We need the seat for the damper that ends the lift stroke of a robot's carriage. There is one at the foot of the column and one, upside down, at its top: 300 a year.

Datum: the corner where the column's flat steel face meets the steel end plate, which stands out square from it by 94 mm. The damper's axis is parallel to the column, 40 mm from its face. The damper is 54 mm tall and 62 mm across, with a 45 mm foot and an M12 stud 16 mm long, and it shortens by 25 mm. With the damper pressed home, the carriage must stop 95 mm from the end plate, because the folded bellows around it need that much.

A hit brings 290 J, so about 12 kN on average. Keep within 78 mm of the column's face and 75 mm to either side of the axis.

The height follows from the bellows: 95 mm less the pressed damper's 54 - 25 = 29 mm leaves 66 mm. A damper standing straight on the end plate would let the carriage crush the folds.

A solid block is the simplest way to fill that height. It is sawn from 70 mm square S235 bar, so a saw cut and one thread make the part, and it can be welded to both column and end plate. The 12 kN acts 40 mm from the column's face; over a 70 x 66 mm root that is about 9 MPa.

At 70 mm deep, the block carries the damper's 45 mm foot with more than 7 mm to spare at the front. The M12 thread is 20 mm deep, so the 16 mm stud does not bottom before the foot seats. The drill runs on a further 5 mm for the tap.

CAD program (build123d, mm):

```python
"""Buffer seat."""

from build123d import *

X, Y, Z = Vector(1, 0, 0), Vector(0, 1, 0), Vector(0, 0, 1)


def both(value):
    return -value, value


PITCH = {3: 0.5, 4: 0.7, 5: 0.8, 6: 1, 8: 1.25, 10: 1.5, 12: 1.75, 16: 2, 20: 2.5}
COLUMN_W = 300
COLUMN_X = 5
FACE = COLUMN_X + COLUMN_W / 2
BUFFER_X = 195
BUFFER_SEAT = (70, 70, 66)


def at(x, y, z, up=Z, along=None):
    """A place whose z points along up."""
    return Location(Plane((x, y, z), x_dir=along or (Y if up.X else X), z_dir=up))


def block(x0, x1, y0, y1, z0, z1, mode=Mode.ADD):
    with Locations(((x0 + x1) / 2, (y0 + y1) / 2, (z0 + z1) / 2)):
        Box(abs(x1 - x0), abs(y1 - y0), abs(z1 - z0), mode=mode)


def boss(d, height, face=Location(), points=((0, 0),), mode=Mode.ADD):
    with Locations(face), Locations(*points):
        Cylinder(d / 2, abs(height), align=(Align.CENTER, Align.CENTER, Align.MIN if height > 0 else Align.MAX), mode=mode)


def drill(d, depth, face, points=((0, 0),)):
    boss(d, -depth, face, points, Mode.SUBTRACT)


def tap(d, depth, face, points):
    """Blind thread, drilled three pitches deeper."""
    drill(d, depth, face, points)
    drill(d - PITCH[d], depth + 3 * PITCH[d], face, points)


depth, width, height = BUFFER_SEAT
with BuildPart() as seat:
    block(0, depth, *both(width / 2), 0, height)
    tap(12, 20, at(0, 0, height), [(BUFFER_X - FACE, 0)])

result = seat.part
```
